A bracket behind a solar tracker's mast carries the tilt actuator. It is bolted to the mast at two places, one above the other, and this part is its foot at both.

- It lies on a flat pad on the mast, 240 x 80 mm, with two M16 bolts on its level centreline, 194 mm apart. The washers are 30 mm.
- The upper foot carries a level tube, 120 mm wide and 60 high. The lower carries a sloping one, 45 mm wide, which covers 53 mm of height. Both are centred.
- The worst load is at the lower foot: in a gust its tube pulls with 36 kN, at 32° above the level and away from the mast.
- One design must serve both places.
- It stays outdoors without upkeep.
- 600 are needed a year.

When the strut pulls, this plate is held only at its two bolts and bends between them like a short beam. That sets its thickness.

The pull away from the mast is 36 x cos 32° = 30.5 kN, half to each bolt. From the bolt to the tube's side is 97 - 22.5 = 74.5 mm, so the moment is 15.3 x 74.5 = 1140 N m. A plate of S355, 80 mm high and 25 thick, has 8.3 cm³ and sees 137 MPa. At 15 mm it would have 3 cm³ and see 380 MPa, more than its yield of 355.

The outline is the pad's, 240 x 80 mm. It leaves 10 mm above and below the upper tube for weld, and 22 mm between that tube and the washers.

It is laser-cut, and the two 17.5 mm holes are drilled in a jig. The plate is the same either way round, so it can't be welded on wrongly. It is galvanised with the bracket.

CAD program (CadQuery, mm):

```python
"""Bracket foot. Thicker than the mast's pads, as it spans from bolt to bolt."""

import cadquery as cq

PAD_L = 240
PAD_H = 80
BRACKET_FOOT_T = 25
PAD_BOLT_X = 97
CLEAR = {2: 2.2, 3: 3.2, 4: 4.5, 5: 5.5, 6: 6.6, 8: 9, 10: 11, 12: 13.5, 16: 17.5}


def bracket_plate(t):
    return (
        cq.Workplane("XY")
        .box(PAD_L, PAD_H, t, centered=(True, True, False))
        .edges("|Z")
        .fillet(8)
        .faces(">Z")
        .workplane(origin=(0, 0, t))
        .pushPoints([(PAD_BOLT_X, 0), (-PAD_BOLT_X, 0)])
        .hole(CLEAR[16])
    )


result = bracket_plate(BRACKET_FOOT_T)
```
